- Leads filtered air from a robot vacuum's bin round the bin's corner to the fan. A separate lid will close its top.
- Datum: robot's centre on the floor; x left, y rearward, z up.
- Bin: front face at y 50, left face at x 66; it slides out rearward. Its air outlet, in the front face, spans x 29 to 57 and z 53 to 61. Leave about 2 mm there for a foam seal.
- Fan: inlet facing up, 28 diameter, at (98, 68), top at z 47.5, with a 3 mm foam ring of 39 outside diameter to be squeezed about 30 %.
- Wheel housing: begins at x 89.6 and ends at y 38.4, but beyond x 113 already at y 29.4; taller than the fan.
- Supports: two screw posts for ST2.9 at (77, 102) and (133, 36), tops at z 49.6.
- Deck above at z 73.
- Suction 5,000 Pa. 100,000 a year.

The air must turn round the bin's corner between bin and wheel housing, so the duct's plan is drawn by what surrounds it. An open ABS tray does this in one straight-draw mould: floor and walls are 2 mm, and nothing is undercut.

- **Height:** the underside at z 49.6 rests on the posts and squeezes the fan's ring from 3 to 2.1 mm. Walls rise to z 63.2, which leaves 11.6 mm inside.
- **Mouth:** a notch 28 mm wide at the bin's outlet, open at the top for the lid to close. The front stands 2.1 mm from the bin for its seal.
- **Narrowest place:** at the corner, about 18 × 11.6 = 210 mm², close to the outlet's 28 × 8 = 224 mm².
- **Fan hole:** 30 mm, so that its edge stays clear of the 28 mm inlet.
- **Lugs:** two flat arms, 9 mm wide, reach the posts.

The model, in build123d:

```python
"""Fan duct."""

from math import atan2, degrees, hypot, radians, tan
from build123d import *

DRAFT = 0.6                      # on every moulded wall
CLEAR = {2.2: 2.5, 2.9: 3.2}
WELL_IN = 89.6
WELL_REAR = 38.4
BIN_LEFT = 66
BIN_FRONT = 50
OUTLET_X = 43
OUTLET_W = 28
FAN_AT = (98, 68)
DUCT_Z = 49.6
DUCT_TOP = 63.2
DUCT_POSTS = [(77, 102), (133, 36)]
FOAM_GAP = 2.1


def rect(x0, x1, y0, y1, r=0):
    with BuildSketch() as sketch:
        with Locations(((x0 + x1) / 2, (y0 + y1) / 2)):
            RectangleRounded(abs(x1 - x0), abs(y1 - y0), r) if r else Rectangle(abs(x1 - x0), abs(y1 - y0))
    return sketch.face()


def poly(*points, r=0):
    with BuildSketch() as sketch:
        Polygon(*points, align=None)
        if r:
            fillet(sketch.vertices(), r)
    return sketch.face()


def link(p, q, w):
    """A bar with round ends from p to q."""
    with BuildSketch() as sketch:
        with Locations(((p[0] + q[0]) / 2, (p[1] + q[1]) / 2)):
            SlotCenterToCenter(hypot(q[0] - p[0], q[1] - p[1]), w, degrees(atan2(q[1] - p[1], q[0] - p[0])))
    return sketch.face()


def prism(outline, a, b, draft=DRAFT, axis="Z"):
    """The outline at level a, drawn to level b and narrowing by the draft. Along X it is in (y, z), along Y in (x, z)."""
    a, b = (-a, -b) if axis == "Y" else (a, b)
    solid = Solid.extrude(Pos(0, 0, a) * outline.faces()[0], (0, 0, b - a))
    if draft:
        solid = solid.draft([f for f in solid.faces() if abs(f.normal_at().Z) < 0.5], Plane((0, 0, a), z_dir=(0, 0, b - a)), draft)
    return {"X": Plane.YZ, "Y": Plane.XZ, "Z": Plane.XY}[axis].location * solid


def block(x0, x1, y0, y1, z0, z1, r=0, draft=DRAFT):
    return prism(rect(x0, x1, y0, y1, r), z0, z1, draft)


def post(u, v, d, a, b, draft=DRAFT, axis="Z"):
    """A round post of diameter d at level a, narrowing toward b."""
    start = {"X": (a, u, v), "Y": (u, a, v), "Z": (u, v, a)}[axis]
    plane = Plane(start, z_dir=[(1 if b > a else -1) * (axis == k) for k in "XYZ"])
    if not draft:
        return Solid.make_cylinder(d / 2, abs(b - a), plane)
    return Solid.make_cone(d / 2, d / 2 - abs(b - a) * tan(radians(draft)), abs(b - a), plane)


def rod(u, v, d, a, b, axis="Z"):
    return post(u, v, d, a, b, 0, axis)


def cut(*tools):
    add(list(tools), mode=Mode.SUBTRACT)


def duct_plan(inset=0):
    """From the bin's front, round its corner and over the fan."""
    (x, y), mouth, right, side = FAN_AT, BIN_FRONT - FOAM_GAP, OUTLET_X - OUTLET_W / 2 - 6, BIN_LEFT + 2.1
    outline = poly((right, mouth), (right, mouth - 4.4), (OUTLET_X, 23), (WELL_IN - 4.6, 23), (WELL_IN - 0.6, WELL_REAR + 2.6), (x + 6, WELL_REAR + 2.6),
                   (x + 19.6, y - 18), (x + 19.6, y + 9), (x + 9, y + 20.2), (side, y + 20.2), (side, mouth))
    with BuildSketch() as sketch:
        add(outline)
        if inset:
            offset(amount=-inset)
    return sketch.face()


def duct_mouth(shrink=0, low=DUCT_Z + 3):
    return block(OUTLET_X - OUTLET_W / 2 + shrink, OUTLET_X + OUTLET_W / 2 - shrink, BIN_FRONT - FOAM_GAP - 3, BIN_FRONT, DUCT_TOP, low)


x, y = FAN_AT
with BuildPart() as part:
    add([prism(duct_plan(), DUCT_Z, DUCT_TOP), *[prism(link(p, q, 9), DUCT_Z, DUCT_Z + 2, 0) for p, q in zip(DUCT_POSTS, ((x - 12, y + 16), (x + 14, y - 16)))]])
    cut(prism(duct_plan(2), DUCT_TOP, DUCT_Z + 2), duct_mouth(), rod(x, y, 30, DUCT_Z - 1, DUCT_Z + 4), *[rod(*p, CLEAR[2.9], DUCT_Z, DUCT_Z + 3) for p in DUCT_POSTS])

result = part.part
```
